This door closes an electron microscope's chamber and carries a wafer stage inside. x is from the middle, z up from the drawer shafts' axes, y outward from the chamber's sealing face.

- Seal round a 160 x 108 mm opening with corners of R16, centred at z 48, on a flat face 12 mm wide. Air pressure alone closes the seal.
- Door screws: M10 at x ±96, z 49.
- Shaft carriers: faces at x ±90, below z 18; M4 at y 22.5 and 32.5, z -20; 4 mm pin at y 27.5, z 12.
- Stage bracket: M6 at x ±40, z 1.5 and 43; 4 mm pins at x ±25, z 1.5. It carries 26 N, 90 mm inside.
- Moving parts reach y 44 within x ±71, z 63 to 96.
- Sealed coupler M15 x 1, flats 13.5 mm apart, at x 65, z 35.5, in a 6 mm wall.
- Outward room 60 mm; mass 3.2 kg at most.
- 1e-6 mbar, bake 80 °C; 20 a year.

The moving parts need a deep bay and the mass limit rules out steel, so the door is milled from aluminium plate, 51.5 mm thick. It weighs about 2.8 kg.

The bay is 154 x 45 mm and 46.5 mm deep, 2.5 mm past the moving parts. Its 5 mm floor bends only 0.0014 mm under 1 bar. Corners of R13 let a stout cutter reach the bottom.

The seal groove runs on a 166 x 114 mm loop, outside the opening. It is 3.8 mm deep for a 5 mm cord, a squeeze of 24%. Air gives 18,600 mm² x 0.1 N/mm² = 1.9 kN to close it. The ring must be a soft one of 60 Shore A, which takes about 1.5 kN; one of 75 Shore A would take about 2.9 kN. The inner wall leans 14 degrees to hold the ring while the door is open, and a 6 mm notch vents that undercut.

The face round the groove is raised 3.5 mm, so on this side only this area needs a sealing finish. Threads and pin holes for the bracket are blind, so none leads outside; its screws and pins must be vented, or the air shut in beneath them would seep into the vacuum. Two flats in the port stop the coupler from turning.

The part in FreeCAD (millimetres):

```python
"""Door. Heights are from its lower edge, 26 mm below the drawer shafts' axes."""

import math

import FreeCAD as App
import Part
from FreeCAD import Vector

PITCH = {2: 0.4, 3: 0.5, 4: 0.7, 6: 1}
M6_DEEP = 13
PRESS = 0.02
POINT = 0.3
DOOR_W, DOOR_H, DOOR_R, DOOR_FACE, DOOR_BACK = 212, 139, 27, 3.5, 51.5
NOTCH_X, NOTCH_Z = 90, 44
DOOR_OUTLINE = [(NOTCH_X, 0, 0), (NOTCH_X, NOTCH_Z, 0), (DOOR_W / 2, NOTCH_Z, 0), (DOOR_W / 2, DOOR_H, DOOR_R)]
SEAL_W, SEAL_H, SEAL_R, SEAL_Z, CORD = 166, 114, 19, 74, 5
GROOVE_IN, GROOVE_OUT, SEAL_RIM = -2.25, 4, 5.5  # edges of the groove and of the raised face, from the middle of the cord
GROOVE_DEEP, DOVETAIL = 3.8, 76  # 24% squeeze when the door lies on the chamber
LIP_BREAK, SEAL_VENT_D = 0.3, 6  # the notch vents the undercut and lets a pick under the ring
SEAL_VENT = (-62, SEAL_Z - SEAL_H / 2 + CORD / 2)
BAY_W, BAY_H, BAY_R, BAY_Z = 154, 45, 13, 102.5
BAY_DEEP = 46.5
LOCK_X, LOCK_Z, LOCK_D, LOCK_W, LOCK_Y = 96, 75, 10.5, 18, 25  # for the microscope's two M10 door screws
PORT_X, PORT_Z, PORT_D = 65, 61.5, 26
DOWEL, DOWEL_DEEP = 4, 7
PORT_WALL = (22, 28)
SOCKET_D = 15
SOCKET_FLATS = 13.5
SOCKET_HOLE, SOCKET_KEY, SOCKET_KEY_R = SOCKET_D + 0.5, SOCKET_FLATS + 0.1, 3.5  # two flats keep the socket from turning
SHAFT_Y = 27.5
EAR_SCREW_Z = 6
EAR_SCREW_Y = 5
EAR_THREAD = 9
EAR_DOWEL_Z = 38
FLANGE_SCREWS = [(x, z) for x in (-40, 40) for z in (27.5, 69)]
FLANGE_DOWELS = [(-25, 27.5), (25, 27.5)]
INWARD = Vector(0, 1, 0)  # from the sealing face to the back


def both_halves(right):
    return right + [(-x, z, r) for x, z, r in reversed(right)]


def rounded(corners, y):
    """Draws a polygon at y from square corners (x, z, radius)."""
    points = [Vector(x, y, z) for x, z, r in corners]
    arcs = []
    for i, p in enumerate(points):
        r = corners[i][2]
        before = (points[i - 1] - p).normalize()
        after = (points[(i + 1) % len(points)] - p).normalize()
        middle = p + (before + after) * (r * (1 - math.sqrt(0.5)))
        arcs.append((p + before * r, middle, p + after * r))
    edges = []
    for i, (start, middle, end) in enumerate(arcs):
        edges.append(Part.LineSegment(arcs[i - 1][2], start).toShape())
        if corners[i][2]:
            edges.append(Part.Arc(start, middle, end).toShape())
    return Part.Wire(edges)


def rounded_rectangle(w, h, r, z):
    return both_halves([(w / 2, z - h / 2, r), (w / 2, z + h / 2, r)])


def block(corners, y, depth):
    return Part.Face(rounded(corners, y)).extrude(INWARD * depth)


def bore(d, depth, p, way):
    return Part.makeCylinder(d / 2, depth, p, way)


def tapped(m, depth, p, way):
    """A blind thread, drilled three pitches deeper."""
    return [bore(m, depth, p, way), bore(m - PITCH[m], depth + 3 * PITCH[m], p, way)]


def pin_hole(d, depth, p, way):
    """A blind reamed hole that ends in the drill's point."""
    return [bore(d, depth, p, way), Part.makeCone(d / 2, 0, POINT * d, p + way * depth, way)]


def seal_loop(out):
    return rounded_rectangle(SEAL_W + 2 * out, SEAL_H + 2 * out, SEAL_R + out, SEAL_Z)


def socket_hole():
    """A round hole with two flats and rounded corners, through the whole door."""
    r = SOCKET_HOLE / 2
    flat = SOCKET_KEY / 2
    cz = flat - SOCKET_KEY_R
    a = math.asin(cz / (r - SOCKET_KEY_R))
    cx = (r - SOCKET_KEY_R) * math.cos(a)
    b = (a + math.pi / 2) / 2
    mx, mz = cx + SOCKET_KEY_R * math.cos(b), cz + SOCKET_KEY_R * math.sin(b)
    tx, tz = r * math.cos(a), r * math.sin(a)

    def at(x, z):
        return Vector(PORT_X + x, 0, PORT_Z + z)

    half = [
        Part.Arc(at(tx, -tz), at(r, 0), at(tx, tz)).toShape(),
        Part.Arc(at(tx, tz), at(mx, mz), at(cx, flat)).toShape(),
        Part.LineSegment(at(cx, flat), at(-cx, flat)).toShape(),
        Part.Arc(at(-cx, flat), at(-mx, mz), at(-tx, tz)).toShape(),
    ]
    other = [e.rotated(at(0, 0), INWARD, 180) for e in half]
    return Part.Face(Part.Wire(half + other)).extrude(INWARD * DOOR_BACK)


door = block(both_halves(DOOR_OUTLINE), DOOR_FACE, DOOR_BACK - DOOR_FACE)
door = door.fuse(block(seal_loop(SEAL_RIM), 0, DOOR_FACE))  # raised sealing face
door = door.cut(block(seal_loop(GROOVE_OUT), 0, GROOVE_DEEP))  # seal groove

# its inner wall is undercut
undercut = GROOVE_DEEP / math.tan(math.radians(DOVETAIL))
island = Part.makeLoft(
    [rounded(seal_loop(GROOVE_IN), 0), rounded(seal_loop(GROOVE_IN - undercut), GROOVE_DEEP)], True, True
)
island = island.makeChamfer(LIP_BREAK, [e for e in island.Edges if e.CenterOfMass.y < 0.01])
door = door.fuse(island).removeSplitter()

cuts = [bore(SEAL_VENT_D, GROOVE_DEEP, Vector(SEAL_VENT[0], 0, SEAL_VENT[1]), INWARD)]
cuts.append(block(rounded_rectangle(BAY_W, BAY_H, BAY_R, BAY_Z), 0, BAY_DEEP))  # bay for the chuck
for s in (-1, 1):  # recesses for the heads of the door screws
    x, outside = s * LOCK_X, s * (DOOR_W / 2 + 1)
    low, high = LOCK_Z - LOCK_W / 2, LOCK_Z + LOCK_W / 2
    end = Part.Arc(
        Vector(x, LOCK_Y, high), Vector(x - s * LOCK_W / 2, LOCK_Y, LOCK_Z), Vector(x, LOCK_Y, low)
    ).toShape()
    sides = Part.makePolygon([
        Vector(x, LOCK_Y, low),
        Vector(outside, LOCK_Y, low),
        Vector(outside, LOCK_Y, high),
        Vector(x, LOCK_Y, high),
    ])
    cuts.append(Part.Face(Part.Wire([end] + sides.Edges)).extrude(INWARD * (DOOR_BACK - LOCK_Y)))
    cuts.append(bore(LOCK_D, DOOR_BACK, Vector(x, 0, LOCK_Z), INWARD))

cuts.append(bore(PORT_D, PORT_WALL[0], Vector(PORT_X, 0, PORT_Z), INWARD))
cuts.append(socket_hole())
cuts.append(bore(PORT_D, DOOR_BACK - PORT_WALL[1], Vector(PORT_X, DOOR_BACK, PORT_Z), -INWARD))
for x, z in FLANGE_SCREWS:
    cuts += tapped(6, M6_DEEP, Vector(x, 0, z), INWARD)
for x, z in FLANGE_DOWELS:
    cuts.append(bore(DOWEL - PRESS, DOWEL_DEEP, Vector(x, 0, z), INWARD))
for s in (-1, 1):
    way = Vector(-s, 0, 0)
    for y in (-EAR_SCREW_Y, EAR_SCREW_Y):
        cuts += tapped(4, EAR_THREAD, Vector(s * NOTCH_X, SHAFT_Y + y, EAR_SCREW_Z), way)
    cuts += pin_hole(DOWEL - PRESS, DOWEL_DEEP, Vector(s * NOTCH_X, SHAFT_Y, EAR_DOWEL_Z), way)

for c in cuts:
    door = door.cut(c)

result = door.removeSplitter()
Part.show(result)
```
